A dining chair's right front leg carries one corner of the seat, 436 mm above the floor. Measure from its inner face, its front face and the floor. The seat frame, from 392 to 436 mm high, butts on the inner face 4 to 24 mm back, and on the rear face, 39 mm back. Two M6 bolts at heights 401 and 420 mm, at 45° through the leg's inner rear corner, pull it against the frame.

An 18 mm rod enters the inner face 274 mm up, 19.5 mm back and 18 mm deep. Two more come from behind at 307 and 208 mm, angled 4.5° outward as they run forward. Their ends lie 16 and 14 mm out from the inner face, and 16 and 21 mm behind the front face. A 3.5 × 40 mm screw runs up at 35° through each rod's end into the leg. Allow 1,000 N down and 200 N fore and aft at the foot. The toe should stand at least 30 mm forward, against tipping. The chair leans back 1.5°. 20,000 a year.

I profile the leg from a beech blank lying flat, 30 mm thick, which leaves 12 mm behind the inner rod. It is straight where the seat frame bears, then curves forward below 250 mm on a 900 mm radius, which puts the toe 35 mm ahead. The sole is cut at 1.5° to stand flat.

The bolts arrive at 45°, so the inner rear corner is cut away by 12 mm a side. That gives a flat 17 mm wide, square to the bolts, for two threaded steel inserts in 22 mm deep holes. It runs out below the frame on a 60 mm radius, with no notch.

The weakest section is at the 307 mm rod, whose socket is 23 mm deep. There, 200 N × 307 mm = 61,000 N·mm. The 1,000 N comes up through the middle of the sole, which with the chair's lean passes about 39 mm ahead of the section's middle, and adds 39,000 N·mm. Together, 100,000 N·mm on about 3,700 mm³ gives 27 MPa, a quarter of the 110 MPa or so at which clear beech breaks. The sockets lie at different heights, so they don't meet inside the leg. Long edges are rounded to 3 mm, but the top stays square under the seat.

CAD program (FreeCAD, mm):

```python
"""Leg right. x starts at the middle of its thickness, so the inner face is at x = -15; y runs back from the front face, z up from the floor."""

import math
import FreeCAD as App
import Part
from FreeCAD import Vector

RAKE = 1.5  # the chair leans back on its feet; all sizes are square to the seat, y from the legs' front faces
EDGE_R = 3  # legs and posts
SEAT_TOP = 456
SEAT_T = 20
APRON_H = 44
APRON_Z = SEAT_TOP - SEAT_T - APRON_H / 2
SIDE_ANGLE = 4.5
LEG_X, LEG_T, LEG_D = 167, 30, 39  # LEG_X: the inner face
LEG_FRONT, LEG_REAR = (250, 900), (290, 1150)  # where each face starts to sweep forward, and its radius
FLAT, FLAT_END, FLAT_R = 12, 388, 60  # the flat for the inserts on the inner corner, and its run-out
POST_X = 157.5
POST_Y = 369
TOE, SPLAY = 15, 2  # each post is turned to face the sitter, and leans outward
POST_UPPER = (25, 1850)
POST_LOWER = (-90, 1600)
ROD_D = 18
FRONT_ROD_Z = 274
SIDE_ROD_Z = (307, 208)
ROD_L = 370  # one rod serves the front and all four side places: the legs' sockets take up the difference
SOCKET, SIDE_ROD_OUT = 15, 1.5  # how deep a rod goes into a post, and how far off the post's middle a side rod enters
SOCKET_REACH = 26  # each socket is cut from this far above its floor, clear of the wood
ROD_HEAD_IN, ROD_HEAD_DOWN, ROD_SLANT = 27, 5, 35  # a screw runs up through each end from the underside, and draws it home
ROD_SCREW = 40
ROD_PILOT = 2.5
FRONT_BOLT_ANGLE = 45
LEG_ROWS = (-13, 6)
INSERT_HOLE = 8
INSERT_DEPTH = 22
X, Y, Z = Vector(1, 0, 0), Vector(0, 1, 0), Vector(0, 0, 1)


def pos(x, y, z):
    return App.Placement(Vector(x, y, z), App.Rotation())


def turn(axis, angle):
    return App.Placement(Vector(0, 0, 0), App.Rotation(axis, angle))


def level(point, way):
    """The mouth of a level socket: z points out of it, y up."""
    return App.Placement(point, App.Rotation(Z.cross(way), Z, way, "ZXY"))


def within(piece, places):
    """Places on the chair, as seen from a piece."""
    return [piece.inverse() * place for place in places]


def sweep_at(height, start, radius):
    """How far a swept face has left the upright."""
    return radius - math.sqrt(radius ** 2 - (height - start) ** 2)


def post_front(height):
    return sweep_at(height, *POST_UPPER) if height > POST_UPPER[0] else sweep_at(min(height, POST_LOWER[0]), *POST_LOWER)


POST = pos(POST_X, POST_Y, APRON_Z) * turn(Z, -TOE) * turn(Y, SPLAY)
LEG = pos(LEG_X + LEG_T / 2, 0, 0)
LEG_FLAT = pos(LEG_X + FLAT / 2, LEG_D - FLAT / 2, APRON_Z) * turn(Z, FRONT_BOLT_ANGLE) * turn(X, -90)

MOUTHS = [pos(0, 0, z) * LEG_FLAT for z in LEG_ROWS]  # of the inserts' holes
SEATED, FAR_END = pos(0, 0, -SOCKET), pos(0, 0, ROD_L) * turn(Y, 180)
FRONT_END = level(Vector(ROD_L / 2, LEG_D / 2, FRONT_ROD_Z), Vector(-1, 0, 0))
SIDE_WAY = Vector(math.sin(math.radians(SIDE_ANGLE)), -math.cos(math.radians(SIDE_ANGLE)), 0)
POST_ENDS = [
    level((POST * pos(SIDE_ROD_OUT, post_front(z - APRON_Z), z - APRON_Z)).Base, SIDE_WAY) * SEATED
    for z in SIDE_ROD_Z
]
LEG_ENDS = within(LEG, [FRONT_END, *(p * FAR_END for p in POST_ENDS)])
ROD_HEAD = pos(0, -ROD_HEAD_DOWN, ROD_HEAD_IN) * turn(X, ROD_SLANT)  # its screw's head, as seen from an end


def point_of(d):
    """The length of a twist drill's point."""
    return d / 2 / math.tan(math.radians(118 / 2))


LEG_HOLES = [
    ([p * ROD_HEAD * pos(0, 0, -ROD_SCREW / 2) for p in LEG_ENDS], ROD_PILOT, ROD_SCREW / 2 - 1),
    (within(LEG, MOUTHS), INSERT_HOLE, INSERT_DEPTH),
]


def drill(d, depth):
    """A drilled hole, down from the origin."""
    point = point_of(d)
    shank = Part.makeCylinder(d / 2, depth, Vector(0, 0, -depth))
    return shank.fuse(Part.makeCone(0, d / 2, point, Vector(0, 0, -depth - point)))


def arc_middle(start, end):
    """The middle of the arc that leaves start upright and runs down to end."""
    dy, dz = end[0] - start[0], end[1] - start[1]
    half = math.atan2(-dy, -dz)
    radius = math.hypot(dy, dz) / (2 * math.sin(half))
    return start[0] - radius * (1 - math.cos(half)), start[1] - radius * math.sin(half)


def outline_face(x, runs):
    """A face square to x. Each run is the two (y, z) points of a line or the three of an arc."""
    edges = []
    for run in runs:
        points = [Vector(x, y, z) for y, z in run]
        curve = Part.Arc(*points) if len(points) == 3 else Part.LineSegment(*points)
        edges.append(curve.toShape())
    return Part.Face(Part.Wire(edges))


def leg_outline():
    """Seen from the side: y to the rear, z up."""
    top, front, rear = SEAT_TOP - SEAT_T, (0, LEG_FRONT[0]), (LEG_D, LEG_REAR[0])
    toe, heel = [(y, y * math.tan(math.radians(RAKE))) for y in (-sweep_at(0, *LEG_FRONT), LEG_D - sweep_at(0, *LEG_REAR))]
    return outline_face(-LEG_T / 2, [
        (front, (0, top)),
        ((0, top), (LEG_D, top)),
        ((LEG_D, top), rear),
        (rear, arc_middle(rear, heel), heel),
        (heel, toe),
        (toe, arc_middle(front, toe), front),
    ])


def flat_outline():
    """What is cut off the inner corner: y down the leg from APRON_Z, z out of the flat."""
    end = APRON_Z - FLAT_END
    start = end - 2 * FLAT_R
    return outline_face(-FLAT, [
        ((start, 0), (end, 0)),
        ((end, 0), (end + FLAT_R, FLAT_R), (end, 2 * FLAT_R)),
        ((end, 2 * FLAT_R), (start, 2 * FLAT_R)),
        ((start, 2 * FLAT_R), (start, 0)),
    ])


leg = leg_outline().extrude(Vector(LEG_T, 0, 0))

# toe and heel
foot_edges = [e for e in leg.Edges if abs(e.CenterOfMass.x) < 1 and e.CenterOfMass.z < 10]
leg = leg.makeFillet(EDGE_R + 1, foot_edges)

# around both sides, but not along the top
side_edges = [
    e
    for f in leg.Faces if abs(f.CenterOfMass.x) > LEG_T / 2 - 0.1
    for e in f.Edges if e.CenterOfMass.z < SEAT_TOP - SEAT_T - 1
]
leg = leg.makeFillet(EDGE_R, side_edges)

corner = flat_outline().extrude(Vector(2 * FLAT, 0, 0))
corner.Placement = LEG.inverse() * LEG_FLAT
leg = leg.cut(corner)

for end in LEG_ENDS:
    socket = Part.makeCylinder(ROD_D / 2, SOCKET_REACH)
    socket.Placement = end
    leg = leg.cut(socket)

for places, d, depth in LEG_HOLES:
    for place in places:
        hole = drill(d, depth)
        hole.Placement = place
        leg = leg.cut(hole)

result = leg.removeSplitter()
Part.show(result)
```
